Dust must not escape between a grinder's round plastic shroud and the concrete. We need the flexible curtain that closes this gap, 200 a year.

Heights are from the floor, radii from the shroud's axis. The shroud's wall starts at 50 mm height with radius 364 and leans in by 3 degrees going up. Eight smooth stud heads at 100 mm height stand out to radius 364.2, as guides. Four webbing straps, 25 mm wide, hang from the shroud at −115, −65, 15 and 165 degrees. They come down to 125 mm height, their outer faces at radius 366.7, and will be sewn on.

The grinding shoes wear by several millimetres, and the curtain must then ride up by itself. It meets wet slurry, grit and door frames. Keep within radius 400.

A curtain that rides up on wearing tools must hang free, so nothing is screwed through it. It is a plain strip of 4 mm natural rubber, which bends at obstacles and stands up to grit. The strip is cut from sheet and its ends, drawn 1.3 mm apart, are vulcanised into a ring, so no mould is needed for a ring this large.

The inside radius is 367 mm. That lies against the straps and leaves nearly 3 mm to the stud heads, so the ring can slide up. The strip reaches from 1 to 172 mm above the floor. It overlaps the shroud by 122 mm, which keeps the gap covered as it rises, and gives each strap 47 mm to be sewn to. The outside is 742 mm across.

The 1 mm at the floor is small; on rough concrete the lower edge will rub and wear.

CAD program (FreeCAD, mm):

```python
"""Skirt."""

import FreeCAD as App
import Part
from FreeCAD import Vector


SKIRT_R, SKIRT_T, SKIRT_Z = 367, 4, (1, 172)

SKIRT_GAP = 0.2

profile = Part.Face(Part.makePolygon([
    Vector(SKIRT_R, 0, SKIRT_Z[0]),
    Vector(SKIRT_R + SKIRT_T, 0, SKIRT_Z[0]),
    Vector(SKIRT_R + SKIRT_T, 0, SKIRT_Z[1]),
    Vector(SKIRT_R, 0, SKIRT_Z[1]),
    Vector(SKIRT_R, 0, SKIRT_Z[0]),
]))

result = profile.revolve(Vector(0, 0, 0), Vector(0, 0, 1), 360 - SKIRT_GAP)
Part.show(result)
```
